Five insulated leads leave a motor's winding space through a machined window in the aluminium housing. Its edges would cut them, so the window needs a lining.

- Window: 22 x 13, corners R3.5. The outer face is flat; the inner face is a 121 mm bore whose axis runs parallel to the 13 mm side. The wall is 6.4 thick at the window's middle.
- Leads: three of 1.8 mm, 7.7 apart across the 22 mm side, and two of 1.1 mm between them.
- Outside, the flat land ends 7.6 from the window's centre on one long side. Leads bend over it, so stay within 1.5 of the face.
- Inside, stay within 2 of the bore: the winding is close.
- It goes in by hand from outside and must not fall out when leads are pulled through.
- Oil mist, 90 °C. 10,000 a year.

A soft part can line the edges and hold itself in, so this is one NBR moulding without a fastener. NBR stands the oil and the warmth.

The sleeve is 1 mm thick and leaves an opening of 20 x 11 mm, in which the outer leads keep 1.4 mm from the ends. A 1 mm flange lies on the outer face and reaches 1 mm beyond the window, 7.5 mm from its centre, just inside the end of the flat land.

At each short side of the sleeve a barb stands out 0.6 mm. It squeezes through the window and springs out under the bore. Barbs and sleeve end follow the bore's curve and reach only about 1 mm into it, clear of the winding. The barbs are small enough to strip out of the mould without slides.

The model, in build123d:

```python
"""Grommet. Lines the window. Its flange lies on the housing, and a barb at each end springs out under the bore."""

from build123d import *

HOUSING_STOCK = 1.1  # casting stock, left standing on the housing's outer face round the window
SIDE = 130
STATOR_D = 121
WINDOW_W = 22
WINDOW_L = 13
WINDOW_R = 3.5
GROMMET_WALL, GROMMET_BARB = 1, 0.6
SEAT_H = 0.8
PEDESTAL_Y = SIDE / 2 + SEAT_H
SEAT_PILOT_Y = PEDESTAL_Y + HOUSING_STOCK


def grommet_opening():
    with BuildSketch() as opening:
        RectangleRounded(WINDOW_W - 2 * GROMMET_WALL, WINDOW_L - 2 * GROMMET_WALL, WINDOW_R - GROMMET_WALL)
    return opening.sketch


w, bore = GROMMET_WALL, STATOR_D / 2 - 0.1
with BuildPart() as grommet:
    with BuildSketch():
        RectangleRounded(WINDOW_W + 2 * GROMMET_BARB, WINDOW_L, WINDOW_R)
    extrude(amount=-SIDE / 8)
    with Locations((0, 0, -SEAT_PILOT_Y)):
        Cylinder(bore, 2 * WINDOW_L, rotation=(90, 0, 0), mode=Mode.INTERSECT)
    with BuildSketch():
        RectangleRounded(WINDOW_W, WINDOW_L, WINDOW_R)
    extrude(amount=-SIDE / 8)
    with Locations((0, 0, -SEAT_PILOT_Y)):
        Cylinder(bore - w, 2 * WINDOW_L, rotation=(90, 0, 0), mode=Mode.SUBTRACT)
    with BuildSketch():
        RectangleRounded(WINDOW_W + 2 * w, WINDOW_L + 2 * w, WINDOW_R + w)
    extrude(amount=w)
    extrude(grommet_opening(), SIDE / 8, both=True, mode=Mode.SUBTRACT)

result = grommet.part
```
